Under each foot of a 550 g toy robot lies a plate that carries its drive, clears smooth floors and survives 1 m falls; 100,000 are made a year. From the floor under the foot's centre (x outward, z up), it closes a 74 x 100 mm oval shell at z 7.6, whose 5.5 mm bosses with 2.1 mm pilots end at (-29.5, 0, 8.5), (29, 0, 14) and (9.5, ±40, 14). A 24 mm wheel, 8 mm wide, turns at (12.5, 0, 12), 10 mm rollers, 4 mm wide, turn on 2 x 10 mm pins at (-17, ±36, 5.4) under ribs of the shell that end at z 6.45 and hold the pins down, and a gear case dips to z 1.9 within x -18 to -1.5 and y -6.5 to 10; its shelf rests at z 9.2 with holes at (4.7, ±8.2), and its motor, on an axis at y 24.6 and z 13.1, ends at x 23.5 with a 9.9 mm tail.

I mould a shallow ABS tray with a 2 mm floor, 2 mm off the ground and rounded underneath. Windows let wheel, rollers and gear case through; the wheel's is 9.4 x 21 mm, which leaves 0.7 mm beside it.

The roller pins lie in open cradles 2.1 mm wide, so they drop in from above. Two bosses carry the gearbox shelf. A rib stands about 0.2 mm behind the motor, hollowed round its tail, so that a fall cannot drive the motor out of its socket.

Four wells take the shell's screws from below and sink their heads well clear of the floor. Each well ends in a 1 mm cup that centres on its boss, which lines up the two halves of the foot. A groove 0.5 mm deep and 1 mm high runs under the seam, so a small mismatch of the rims does not show.

CAD program (CadQuery, mm):

```python
"""Sole of either foot, drawn in its place under the left one; the right foot takes it turned half round. Here x counts from the toy's middle, so the foot's centre lies at x = 42.5; z counts from the floor."""

import math
import cadquery as cq

WALL = 2
RIB = 1.2
DRAFT = 1
RIB_DRAFT = 0.6
PLAY = 0.1
SIDES = 1, -1
SHELL_SCREW = dict(d=2.6, head=4.9, pilot=2.1, boss=5.5, floor=1.8)
SMALL_SCREW = dict(d=2.2, head=4.2, pilot=1.7, boss=4.6, floor=1.6)
FOOT_X = 42.5
FOOT_HALF = 37
SEAM_Z = 7.6
SOLE_Z = 2
REVEAL = (0.5, 1)
FOOT_LONG, FOOT_FULL = 50, 2.1
SOLE_SCREWS = [(13, 0, 8.5), (71.5, 0, 14), (52, 40, 14), (52, -40, 14)]
WHEEL_X = 55
WHEEL_D = 24
WHEEL_WIDE = 8
IDLER_X, IDLER_Y, IDLER_D, IDLER_WIDE, IDLER_LIFT = 25.5, 36, 10, 4, 0.4
IDLER_Z = IDLER_D / 2 + IDLER_LIFT
MODULE = 0.5
CLOSER = 0.07  # the shafts stand this much closer, since the load pushes the gears apart by their play
STAGES = [(32, 10, 10.5), (30, 10, 36), (30, 10, 9), (28, 8, -113)]
PIN_D = 2
IDLER_PIN = 10
MOTOR_X = 41
SHELF_Z = 9.2
MOTOR_LONG = 25
MOTOR_TAIL = 9.9
SHELF_SCREWS = [(47.2, s * 8.2, SHELF_Z) for s in SIDES]
SHAFTS = [(0, WHEEL_D / 2)]  # y and z of axle, three pins and motor
for teeth, pinion, slope in STAGES:
    span = MODULE * (teeth + pinion) / 2 - CLOSER
    SHAFTS.append((SHAFTS[-1][0] + span * math.cos(math.radians(slope)), SHAFTS[-1][1] + span * math.sin(math.radians(slope))))


def lean(length, draft=DRAFT):
    return length * math.tan(math.radians(draft))


def turned(at, profile):
    """The solid of a profile of radius and depth about the upright line through at."""
    return cq.Workplane("XZ", origin=at).polyline([(r, -h) for r, h in profile]).close().revolve(360, (0, 0, 0), (0, 1, 0))


def post(tip, d, length):
    """A round post of diameter d at its tip, which widens downwards."""
    return turned(tip, [(0, 0), (d / 2, 0), (d / 2 + lean(length, RIB_DRAFT), length), (0, length)])


def pilot(tip, screw, depth):
    """The pilot hole of a tapping screw, with its lead-in."""
    r = screw["pilot"] / 2
    return turned(tip, [(0, -0.2), (r + 0.5, -0.2), (r, 0.3), (r - lean(depth, 0.5), depth), (0, depth)])


def boss(tip, screw, length):
    return post(tip, screw["boss"], length).cut(pilot(tip, screw, length + 1))


def well(seat, screw, length, cup=1):
    """The tube that sinks a screw's head down to the boss at seat; its cup centres on that boss."""
    x, y, z = seat
    return post((x, y, z + cup), screw["head"] + 0.6 + 2 * RIB, length)


def well_bore(seat, screw, length, cup=1):
    r, hole, rim = screw["head"] / 2 + 0.3, screw["d"] / 2 + 0.15, screw["boss"] / 2 + PLAY
    floor = screw["floor"]
    mouth = [(0, -cup - 0.1), (rim + 0.3, -cup - 0.1), (rim, -cup + 0.3), (rim, 0), (hole, 0)]
    return turned(seat, [*mouth, (hole, floor), (r, floor), (r + lean(length, RIB_DRAFT), length), (0, length)])


def rib(tip, wide, high, length):
    """A rib, wide along x and high along y at its tip, which thickens downwards."""
    x, y, z = tip
    grown = 2 * lean(length, RIB_DRAFT)
    return (
        cq.Workplane("XY", origin=(x, y, z - length))
        .rect(wide + grown, high + grown)
        .workplane(offset=length)
        .rect(wide, high)
        .loft(ruled=True)
    )


def closed(points):
    edge = cq.Edge.makeSpline([cq.Vector(*p) for p in points], periodic=True, parameters=list(range(len(points) + 1)))
    return cq.Wire.assembleEdges([edge])


def oval(x, z, half_x, half_y, full):
    """A level section; full is 2 for an ellipse and more for a squarer one."""
    ways = [(math.sin(k * math.pi / 12), math.cos(k * math.pi / 12)) for k in range(24)]
    reach = [(abs(c) ** full + abs(s) ** full) ** (-1 / full) for c, s in ways]
    return closed([(x + half_x * r * c, half_y * r * s, z) for r, (c, s) in zip(reach, ways)])


def sole(depth):
    """The sole's rim, rounded under."""
    r = 3.6
    rows = [(SOLE_Z + r - (r - depth) * math.cos(t), r - (r - depth) * math.sin(t)) for t in (math.radians(a) for a in range(8, 90, 15))]
    *round_part, rim = [oval(FOOT_X, z, FOOT_HALF - inset, FOOT_LONG - inset, FOOT_FULL) for z, inset in [*rows, (SEAM_Z + depth, depth - lean(depth + 1, 2 * DRAFT))]]
    return cq.Workplane(obj=cq.Solid.makeLoft(round_part)).union(cq.Workplane(obj=cq.Solid.makeLoft([round_part[-1], rim], True)))


FLOOR_Z = SOLE_Z + WALL

motor_y, motor_z = SHAFTS[-1]
plate = sole(0).cut(sole(WALL))

# the groove under the dome's rim
groove_z = SEAM_Z - REVEAL[1]
inside = oval(FOOT_X, groove_z, FOOT_HALF - REVEAL[0], FOOT_LONG - REVEAL[0], FOOT_FULL)
groove = (
    cq.Workplane("XY", origin=(0, 0, groove_z))
    .rect(400, 400)
    .extrude(2)
    .cut(cq.Workplane(obj=cq.Solid.extrudeLinear(inside, [], cq.Vector(0, 0, 2))))
)
plate = plate.cut(groove)

for p in SOLE_SCREWS:
    plate = plate.union(well(p, SHELL_SCREW, p[2] - SOLE_Z))
for p in SHELF_SCREWS:
    plate = plate.union(boss(p, SMALL_SCREW, SHELF_Z - FLOOR_Z + 0.5))

stop = rib((MOTOR_X + MOTOR_LONG + 0.85, motor_y, motor_z - 1), RIB, 13, motor_z - FLOOR_Z)
tail = cq.Workplane("YZ", origin=(MOTOR_X, motor_y, motor_z)).circle(MOTOR_TAIL / 2 + PLAY).extrude(30)
plate = plate.union(stop.cut(tail))

# cradles of the idler pins
cradles = (
    cq.Workplane("XY", origin=(IDLER_X, 0, FLOOR_Z - 0.5))
    .rarray(1, 2 * IDLER_Y, 1, 2)
    .rect(IDLER_PIN + 0.2 + 2 * RIB, PIN_D + 0.1 + 2 * RIB)
    .extrude(IDLER_Z + 1.3 - FLOOR_Z)
)
pins = (
    cq.Workplane("XY", origin=(IDLER_X, 0, IDLER_Z - PIN_D / 2))
    .rarray(1, 2 * IDLER_Y, 1, 2)
    .rect(IDLER_PIN + 0.2, PIN_D + 0.1)
    .extrude(2.5)
)
plate = plate.union(cradles).cut(pins)

# windows for idlers, wheel and the belly of the gear case
idlers = (
    cq.Workplane("XY")
    .pushPoints([(IDLER_X, s * IDLER_Y) for s in SIDES])
    .rect(IDLER_WIDE + 0.4, IDLER_D + 1.4)
    .extrude(SEAM_Z)
)
wheel = cq.Workplane("XY").center(WHEEL_X, 0).rect(WHEEL_WIDE + 1.4, 21).extrude(SEAM_Z).edges("|Z").fillet(1)
belly = cq.Workplane("XY").center(32.6, 2.2).rect(17.6, 18).extrude(SEAM_Z).edges("|Z").fillet(1)
plate = plate.cut(idlers).cut(wheel).cut(belly)

for p in SOLE_SCREWS:
    plate = plate.cut(well_bore(p, SHELL_SCREW, p[2]))
for p in SHELF_SCREWS:
    plate = plate.cut(pilot(p, SMALL_SCREW, SHELF_Z - FLOOR_Z + 0.6))

result = plate
```
